A spraying drone stands on two of these, one under each pair of legs. From the skid's middle, the legs' tees are centred 68 mm fore and aft; each has a 20.1 mm bore, 44 mm long, and a 3.2 mm cross hole at its centre, 20 degrees off level. Rubber pads push over the ends, need 52 mm of a 20 mm diameter, and touch the ground about 10 mm in from each end. So that the aircraft does not pitch over, the ground contacts should stand at least 430 mm apart. In a hard landing each pad pushes up with 206 N. The skids lie in wet stubble and mud; 4,000 are made a year.

Only the pads touch the ground, so each end works as a cantilever beyond its leg. I make the skid 496 mm long, which sets the contacts 476 mm apart.

The ground then pushes 170 mm out from the leg's centre and bends the tube with 206 × 0.170 = 35 N m. The tees and pads fix the outside at 20 mm. With a 1 mm wall the section modulus is 270 mm³ and the stress 130 MPa. That is easy for 7075-T6 and leaves a reserve for landing on one end.

A straight drawn tube needs only sawing, two drilled cross holes and anodising. The 3.1 mm holes run within 20 degrees of level, so they pierce the sides of the tube, where upward bending loads it little. With the holes placed evenly about the middle, the skid fits either side and either way round.

The model, in CadQuery:

```python
"""Skid, along y from its middle. z runs up the legs, which lean 20 degrees, so x and the cross holes lie 20 degrees off level."""

import cadquery as cq

LEG_Y = 68
LEG_D = 20
SKID_WALL = 1
SKID_HALF = 248

skid_holes = (
    cq.Workplane("YZ")
    .pushPoints([(-LEG_Y, 0), (LEG_Y, 0)])
    .circle(3.1 / 2)
    .extrude(LEG_D / 2 + 1, both=True)
)

result = (
    cq.Workplane("XZ")
    .circle(LEG_D / 2)
    .circle(LEG_D / 2 - SKID_WALL)
    .extrude(SKID_HALF, both=True)
    .cut(skid_holes)
)
```
